This is the bumper and body of a small indoor quadcopter. It surrounds the propellers and covers the chassis. Heights are from the floor, and x points to the rear.

- Four 197 mm propellers turn at x, y = ±143.5 mm, with their blades at 78 mm. A flat wall must meet this part first, from any side.
- It sits on four pads, 58 mm from the centre on the diagonals. Each is 11 mm (radial) × 22 mm, with its top at 54.5 mm and two 4.2 mm bosses, 15 mm apart, rising 5.5 mm above that.
- The chassis enters from below. Its cup is 84 mm across, with ribs on the diagonals up to 75 mm high and tube sockets that reach 62 mm from the centre. An aerial wire stands on it at x = -23.5 mm, y = 0, up to 85 mm high. Four 5 mm square tubes leave along the diagonals, axes at 44 mm.
- A battery 31 mm wide slides out to the rear below 46.3 mm. Its plug and leads hang behind the chassis's cup, out to x = 76 mm and up to 51 mm high.
- Limits: 650 × 650 mm, top at 125 mm, 75 g.
- Hard landings reach 26 g. Bumps are daily.
- 60,000 a year.

A bumper this large within 75 g has to be very light foam. I use expanded polypropylene at 20 g/l, steam-chest moulded in one piece, for an estimated 67 g. It springs back after a knock.

One band runs round both front rotors and another round both rear ones. Each is 26 mm wide and 36 mm deep, with a 120 mm bore radius. That leaves at least 15 mm to the blade tips and puts the outside at least 41 mm beyond them. At nose and tail the band's top is only level with the blades, so an overhanging edge is not kept out.

The bands merge into cross webs at the sides, and a spine with a central hump joins them. Pockets above and below lighten the webs and leave floors of at least 8 mm.

The bay opens downward, with a ledge for each pad and notches for the tubes and the battery. The mould parts under the band's rounded top, and the band's walls below have 1.5° of draft.

The model, in build123d:

```python
"""Hull."""

import functools
import math
from build123d import *

DRAFT, FINE_DRAFT = 1, 0.6
WALL = 1.2
BOSS_D = 4.2
BOOM_Z = 44
RING_X, RING_Y = 138, 146  # centres of the guard rings
RING_OUTER_R, RING_BORE_R = 146, 120
WAIST_R = 240  # the band's sweep between two rings
THROAT_R = 45  # closes the band's opening inside the fuselage
RING_TOP, RING_HEIGHT = 83, 36
RING_SPAN, RING_ARCH, RING_DIHEDRAL = 280, 7, 8  # at this span the ends lie lower and the sides higher
RING_TOP_EDGE, RIM_EDGE = 7, 2
SEAM_DROP, SEAM_STEP, RING_DRAFT = 8, 0.6, 1.5  # the rounded top stands over the walls at the mould's seam
VENT_D, VENT_DEPTH, VENT_PITCH, VENT_DROPS = 2, 0.4, 25, (15, 28)  # two rows of marks from the mould's steam vents
FOAM_DRAFT, FOAM_EDGE, FOAM_FLOOR = 1, 3, 8
BRIDGE_Y, BRIDGE_WIDTH, BRIDGE_R, BRIDGE_LENGTH = 254, 18, 170, 116
BRIDGE_TOP, BRIDGE_HEIGHT = 85, 30
OUTER_WEB, OUTER_WEB_Z = [(0, 190), (40, 245), (-40, 245)], 68
POCKET_BASE, POCKET_TIP, POCKET_WIDTH, POCKET_Z = 68, 145, 36, 63
FUSELAGE = [(-243, 25, 70, 73), (-212, 22, 83, 88), (-180, 20, 93, 99), (-147, 20, 99, 105), (-116, 24, 99, 107), (-85, 41, 91, 108), (-54, 59, 83, 108), (-27, 66, 80, 109), (0, 68, 79, 109),
            (27, 66, 81, 109), (54, 59, 87, 109), (85, 41, 96, 109), (116, 24, 102, 109), (147, 21, 98, 106), (180, 25, 91, 98), (212, 33, 83, 88), (243, 43, 71, 74)]
FLANK_AT, FLANK_DROP = 0.6, 0.46  # at this share of the half width the top has dropped by this share of its rise
KEEL_Z, KEEL_X = 38.5, 88
BELLY = [(114, 68), (180, 62), (250, 46)]  # underside of the spine: x, z
GROOVES = [[(-163, 6, 98), (-200, 10, 85), (-240, 15, 67)], [(151, 6, 100), (195, 18, 84), (240, 38, 65)]]
GROOVE_DEPTH = 15
BAY = [([(24, 57), (52, 50), (78, 28)], 77), ([(30, 32), (70, 20)], 93)]
BOOM_NOTCH, PACK_NOTCH = 6.5, 38  # in the keel
GUN_MARK_D, GUN_MARK_DEPTH, GUN_MARK_Y, GUN_MARK_X = 18, 1, 84, 140  # left underneath by the mould's fill guns
PAD_R, PAD_Z, PAD_LENGTH, PAD_WIDTH, PAD_THICKNESS, PAD_SCREW_Y, PAD_BOSS_HEIGHT = 58, 53, 11, 22, 1.5, 7.5, 7
BAY_HEIGHT = 17  # inside the battery's box in the chassis, not of this part's bay; takes a battery that has swollen by 5 %
BOX_Z = 26.5
BOX_LIP = 1.6
BOX_LIP_Z = BOX_Z + WALL + BAY_HEIGHT
BOX_TOP = BOX_LIP_Z + BOX_LIP


def lean(height, draft=DRAFT):
    """How far a drafted wall moves over that height."""
    return height * math.tan(math.radians(draft))


def tapered(sketch, z, height, draft=DRAFT):
    """The sketch set at z and extruded by height (negative: downward), narrowing by the draft."""
    solids = []
    for face in sketch.faces():
        solid = Solid.extrude_taper(face if face.normal_at().Z > 0 else -face, (0, 0, abs(height)), draft)
        solids.append((solid if solid.center().Z * height > 0 else solid.mirror(Plane.XY)).translate((0, 0, z)))
    return Compound(solids)


def polygon(points, corner=0):
    anticlockwise = sum(a[0] * b[1] - a[1] * b[0] for a, b in zip(points, points[1:] + points[:1])) > 0
    with BuildSketch() as outline:
        Polygon(*(points if anticlockwise else points[::-1]), align=None)
        if corner:
            fillet(outline.vertices(), corner)
    return outline.sketch


def oblong(x0, x1, y0, y1, corner=0):
    return polygon([(x0, y0), (x1, y0), (x1, y1), (x0, y1)], corner)


def discs(points, d):
    with BuildSketch() as outline:
        with Locations(*points):
            Circle(d / 2)
    return outline.sketch


def ring_level(x, y):
    """Height of the band's top."""
    return RING_TOP - RING_ARCH * (x / RING_SPAN) ** 2 + RING_DIHEDRAL * (y / RING_SPAN) ** 2


def saddle(drop, depth, reach=330):
    """A slab that follows the band's top, from `drop` below it, `depth` deep."""
    bow = (reach / RING_SPAN) ** 2
    net = [[(i * reach, j * reach, RING_TOP - drop + bow * (RING_DIHEDRAL * (1 if j else -1) - RING_ARCH * (1 if i else -1))) for j in (-1, 0, 1)] for i in (-1, 0, 1)]
    return Solid.extrude(Face.make_bezier_surface(net), (0, 0, -depth))


def sweep_ends(radius, sweep, side):
    """Where an arc of radius `sweep`, centred on the x axis, meets a circle round the ring's centre, and where it crosses the axis."""
    run = math.sqrt((radius + sweep) ** 2 - RING_Y ** 2)
    share = radius / (radius + sweep)
    return (RING_X + side * run * share, RING_Y * (1 - share)), (RING_X + side * (run - sweep), 0)


def rings_outline(radius):
    meet, waist = sweep_ends(radius, WAIST_R + RING_OUTER_R - radius, 1)
    with BuildSketch() as outline:
        with BuildLine():
            ThreePointArc(meet, waist, (meet[0], -meet[1]))
            mirror(ThreePointArc(meet, (RING_X, RING_Y + radius), (0, RING_Y + math.sqrt(radius ** 2 - RING_X ** 2))), Plane.XZ)
            mirror(about=Plane.YZ)
        make_face()
        fillet([v for v in outline.vertices() if abs(v.X) < 1], FOAM_EDGE)
    return outline.sketch


def rings_opening(radius):
    outer, waist = sweep_ends(radius, WAIST_R + RING_OUTER_R - radius, 1)
    inner, throat = sweep_ends(radius, THROAT_R + RING_BORE_R - radius, -1)
    with BuildSketch() as opening:
        with BuildLine():
            ThreePointArc(outer, waist, (outer[0], -outer[1]))
            ThreePointArc(inner, throat, (inner[0], -inner[1]))
            mirror(ThreePointArc(outer, (RING_X, RING_Y + radius), inner), Plane.XZ)
        make_face()
    return opening.sketch


RING_BLANK_TOP, RING_BLANK_Z = 96, 36
RING_PARTING = RING_TOP - RING_TOP_EDGE


def ring_outer_radius(z):
    """Of the wall under the seam."""
    return RING_OUTER_R - SEAM_STEP + lean(z - RING_PARTING, RING_DRAFT)


def band(inset, draft, drop, end, edge):
    """Both bands from `drop` under their top to their underside, with the edges of one end (-1 the top, 0 the underside) rounded."""
    height, above, below = RING_BLANK_TOP - RING_BLANK_Z, lean(RING_BLANK_TOP - RING_PARTING, draft), lean(RING_PARTING - RING_BLANK_Z, draft)
    opening = tapered(rings_opening(RING_BORE_R + inset + below), RING_BLANK_Z, height, draft)
    with BuildPart() as bands:
        add(tapered(rings_outline(RING_OUTER_R - inset + above), RING_BLANK_TOP, -height, draft))
        add(saddle(drop, RING_HEIGHT - drop), mode=Mode.INTERSECT)
        add([opening, opening.mirror(Plane.YZ)], mode=Mode.SUBTRACT)
        fillet(bands.faces().filter_by(lambda f: len(f.inner_wires()) == 2).sort_by(Axis.Z)[end].edges(), edge)
    return bands.part


def vent_marks():
    """Round the free arc of each ring and along each waist."""
    waist_x = RING_X + math.sqrt((RING_OUTER_R + WAIST_R) ** 2 - RING_Y ** 2)
    arcs = [(Vector(RING_X, RING_Y), RING_OUTER_R, 1, range(-1, 13)), (Vector(waist_x, 0), -WAIST_R, -1, (0.5, 1.5, 2.5, 3.5))]
    marks = []
    for centre, radius, hand, steps in arcs:
        for step in steps:
            outward = Vector(1, 0).rotate(Axis.Z, hand * math.degrees(step * VENT_PITCH / abs(radius)))
            spot = centre + outward * radius
            for z in (ring_level(spot.X, spot.Y) - drop for drop in VENT_DROPS):
                floor = spot + outward * (ring_outer_radius(z) - RING_OUTER_R - VENT_DEPTH) + Vector(0, 0, z)
                marks.append(Solid.make_cylinder(VENT_D / 2, 2 * VENT_DEPTH, Plane(floor, x_dir=(0, 0, 1), z_dir=outward)))
    marks += [mark.mirror(Plane.XZ) for mark in marks]
    return marks + [mark.mirror(Plane.YZ) for mark in marks]


def guard_rings():
    """The two solid bands, each round a pair of rotors, merged into the cross webs."""
    with BuildPart() as rings:
        add(band(0, FINE_DRAFT, 0, -1, RING_TOP_EDGE))
        add(saddle(SEAM_DROP, RING_HEIGHT), mode=Mode.SUBTRACT)
        add(band(SEAM_STEP, RING_DRAFT, RING_TOP_EDGE - 1, 0, RIM_EDGE))
    return rings.part


def bridge_plan():
    with BuildSketch() as plan:
        with Locations((0, BRIDGE_Y + BRIDGE_R)):
            Circle(BRIDGE_R + BRIDGE_WIDTH)
            Circle(BRIDGE_R, mode=Mode.SUBTRACT)
        add(oblong(-BRIDGE_LENGTH / 2, BRIDGE_LENGTH / 2, 0, BRIDGE_Y + BRIDGE_R), mode=Mode.INTERSECT)
    return plan.sketch


def bridge():
    """The lower bar that closes the notch between a front and a rear ring."""
    with BuildPart() as bar:
        add(tapered(bridge_plan(), BRIDGE_TOP, -BRIDGE_HEIGHT, FINE_DRAFT))
        for end, radius in ((-1, FOAM_EDGE), (0, RIM_EDGE)):
            fillet(bar.faces().sort_by(Axis.Z)[end].edges().filter_by(GeomType.CIRCLE), radius)
    return bar.part


def crown_spline(top, shoulder, crown):
    flank = crown - FLANK_DROP * (crown - shoulder)
    return [(-top, shoulder), (-FLANK_AT * top, flank), (0, crown), (FLANK_AT * top, flank), (top, shoulder)]


def fuselage_section(x, half, shoulder, crown):
    widest = min(ring_level(x, half) - RING_TOP_EDGE, shoulder - 2 * FOAM_EDGE)
    base = KEEL_Z - FOAM_EDGE
    foot, top = half - lean(widest - base, FOAM_DRAFT), half - lean(shoulder - widest, FOAM_DRAFT)
    with BuildSketch() as section:
        with BuildLine():
            Polyline((top, shoulder), (half, widest), (foot, base), (-foot, base), (-half, widest), (-top, shoulder))
            Spline(*crown_spline(top, shoulder, crown))
        make_face()
        fillet(section.vertices().group_by(Axis.Y)[-1], FOAM_EDGE)
    return Plane.YZ.offset(x) * section.sketch.face().outer_wire()


@functools.cache
def fuselage_skin():
    return Solid.make_loft([fuselage_section(*station) for station in FUSELAGE])


def groove(stations):
    """A channel with leaning sides, open upward; its inner end is round."""
    x, width, floor = stations[0]
    sections = [Plane.YZ.offset(x) * polygon([(1 - width / 2, floor), (width / 2 - 1, floor), (width / 2 + 1.5, floor + GROOVE_DEPTH), (-width / 2 - 1.5, floor + GROOVE_DEPTH)], 1.5).wire()
                for x, width, floor in stations]
    with BuildPart() as nose:
        with BuildSketch(Plane.YZ.offset(x)) as side:
            Polygon((0, floor - 0.2), (width / 2 - 0.7, floor - 0.2), (width / 2 + 1.8, floor + GROOVE_DEPTH), (0, floor + GROOVE_DEPTH), align=None)
            fillet(side.vertices().group_by(Axis.Y)[0].sort_by(Axis.X)[-1], 1.5)
        revolve(axis=Axis((x, 0, 0), (0, 0, 1)))
    return [Solid.make_loft(sections), nose.part]


def grooves():
    return [cutter for stations in GROOVES for cutter in groove(stations)]


def fuselage():
    """Spine, hump and keel."""
    with BuildPart() as body:
        add(fuselage_skin())
        with BuildSketch(Plane.XZ) as side:
            with BuildLine():
                ThreePointArc(*BELLY)
                Polyline((0, KEEL_Z), (KEEL_X, KEEL_Z), BELLY[0])
                Polyline(BELLY[-1], (BELLY[-1][0], 0), (0, 0))
                mirror(about=Plane.YZ)
            make_face()
            fillet([v for v in side.vertices() if KEEL_X - 1 < abs(v.X) < BELLY[1][0]], 2 * FOAM_EDGE)
        extrude(amount=RING_Y, both=True, mode=Mode.SUBTRACT)
        fillet([e for e in body.edges(Select.NEW) if abs(e.center().Y) > 1], RIM_EDGE)
        for cutter in grooves():
            add(cutter, mode=Mode.SUBTRACT)
    return body.part


def pocket_plan():
    base, tip = POCKET_WIDTH / 2, FOAM_EDGE + 0.5
    return polygon([(-base, POCKET_BASE), (base, POCKET_BASE), (tip, POCKET_TIP), (-tip, POCKET_TIP)], FOAM_EDGE)


def web_pockets():
    """The inner triangular pockets of both cross webs."""
    pocket = tapered(pocket_plan(), RING_BLANK_TOP, POCKET_Z - RING_BLANK_TOP, FOAM_DRAFT)
    return [pocket, pocket.mirror(Plane.XZ)]


def underside_recesses():
    """A recess under each inner pocket, and the round marks in it and under the spine."""
    ceiling = POCKET_Z - FOAM_FLOOR - GUN_MARK_DEPTH
    with BuildPart() as recesses:
        with PolarLocations(0, 2):
            add(tapered(pocket_plan(), KEEL_Z, ceiling - KEEL_Z, FOAM_DRAFT))
            add(tapered(discs([(0, GUN_MARK_Y)], GUN_MARK_D), ceiling, GUN_MARK_DEPTH, FOAM_DRAFT))
            add(tapered(discs([(GUN_MARK_X, 0)], GUN_MARK_D), BELLY[1][1], BELLY[0][1] + GUN_MARK_DEPTH - BELLY[1][1], FOAM_DRAFT))
    return recesses.part


def pad_bosses():
    return [(PAD_R, -PAD_SCREW_Y), (PAD_R, PAD_SCREW_Y)]


@functools.cache
def hull_bay():
    """The room for the chassis, open downward, with a ledge for each pad and a notch for each boom and for the pack."""
    seat, mouth, top = PAD_Z + PAD_THICKNESS, KEEL_Z - 1, BAY[0][1]
    spread = lean(top - seat, FOAM_DRAFT)
    with BuildPart() as bay:
        for quarter, ceiling in BAY:
            half = quarter + [(x, -y) for x, y in quarter[::-1]]
            add(tapered(polygon(half + [(-x, -y) for x, y in half], 2 * FOAM_EDGE), mouth, ceiling - mouth, FOAM_DRAFT))
        add(tapered(oblong(0, BELLY[0][0], -PACK_NOTCH / 2, PACK_NOTCH / 2), mouth, BOX_TOP - mouth, FOAM_DRAFT))
        with PolarLocations(0, 4, 45):
            add(tapered(oblong(PAD_R - PAD_LENGTH / 2 - spread, KEEL_X, -PAD_WIDTH / 2 - spread - 2, PAD_WIDTH / 2 + spread + 2, FOAM_EDGE), top, seat - top, FOAM_DRAFT), mode=Mode.SUBTRACT)
            add(tapered(oblong(PAD_R, KEEL_X, -BOOM_NOTCH / 2, BOOM_NOTCH / 2), mouth, BOOM_Z + BOOM_NOTCH / 2 - mouth, FOAM_DRAFT))
            add(tapered(discs(pad_bosses(), BOSS_D + 0.1), seat, PAD_BOSS_HEIGHT))
    return bay.part


@functools.cache
def make_hull():
    """One solid moulding of bead foam; its grain is left off."""
    outer_web = tapered(polygon(OUTER_WEB), OUTER_WEB_Z, -FOAM_FLOOR)
    with BuildPart() as hull:
        add(guard_rings())
        add(fuselage())
        for side in (0, 180):
            add(bridge(), rotation=(0, 0, side))
            add(outer_web, rotation=(0, 0, side))
        for cutters in (web_pockets(), underside_recesses(), hull_bay(), vent_marks()):
            add(cutters, mode=Mode.SUBTRACT)
    return hull.part


result = make_hull()
```
